A square carbon boom, 25 mm across, carries lift rotors under a foam wing and must be joined to the wing's Ø14 carbon spar, which crosses it at right angles 23 mm above the boom's axis. The boom has a spacer for an M4 bolt across it, 5 mm below its axis, and has to come off downwards for repair with that one bolt; the wing's top surface lies 40 mm above the axis. The joint takes up to 207 N upwards and 119 N downwards outdoors, and two per aircraft make 800 a year.

The joint holds two carbon tubes square to each other, so it is milled from 6061 bar as a saddle: a bore for the spar above, and a channel open below for the boom. It is anodised, because bare aluminium corrodes against carbon outdoors.

The bore is Ø14.1, which leaves a thin film for bonding. It is 31 mm long and spreads the 207 N to about 0.5 MPa on the spar. The channel is 25.1 mm wide, and 3.45 mm of metal remains between its roof and the bore. Upward load goes straight through that roof.

Downward load hangs on the M4 bolt through both cheeks. They are 2.95 mm thick and 19 mm wide; beside the Ø4.5 hole 119 N makes 1.4 MPa. They end 2.5 mm above the boom's underside. The top is 34 mm above the axis, 6 mm below the wing's surface. As drawn, no foam covers it: the wing's pocket for the saddle runs right through the top surface and leaves an open hole 6 mm deep. Before the wing is made, the pocket must be changed to end 34.1 mm above the axis, which keeps 5.9 mm of foam above the spar's axis and, because the wing's surface falls forward, about 3.8 mm at the pocket's front edge.

The part in CadQuery (millimetres):

```python
"""Front saddle."""

import cadquery as cq

BOND = 0.1
M4_CLEAR = 4.5
MAIN_SPAR = (450, 139)
SLEEVE_D = 14
BOOM_Z = 116
BOOM = 25
SADDLE = (19, 31)
SADDLE_FOOT = -10
SADDLE_BOLT_Z = 111
FRONT_SADDLE_TOP = 150

spar_z = MAIN_SPAR[1]
bore = SLEEVE_D
top = FRONT_SADDLE_TOP

boom = cq.Workplane("XY", origin=(0, 0, -BOOM)).box(
    2 * SADDLE[0], BOOM + BOND, 1.5 * BOOM, centered=(True, True, False)
)
spar_bore = (
    cq.Workplane("XZ")
    .moveTo(0, spar_z - BOOM_Z)
    .circle((bore + BOND) / 2)
    .extrude(SADDLE[1], both=True)
)
bolt_hole = (
    cq.Workplane("XZ")
    .moveTo(0, SADDLE_BOLT_Z - BOOM_Z)
    .circle(M4_CLEAR / 2)
    .extrude(SADDLE[1], both=True)
)

result = (
    cq.Workplane("XY", origin=(0, 0, SADDLE_FOOT))
    .box(SADDLE[0], SADDLE[1], top - BOOM_Z - SADDLE_FOOT, centered=(True, True, False))
    .edges("|Y and <Z")
    .fillet(5)
    .edges("|Y and >Z")
    .fillet(7)
    .cut(boom)
    .cut(spar_bore)
    .cut(bolt_hole)
)
```
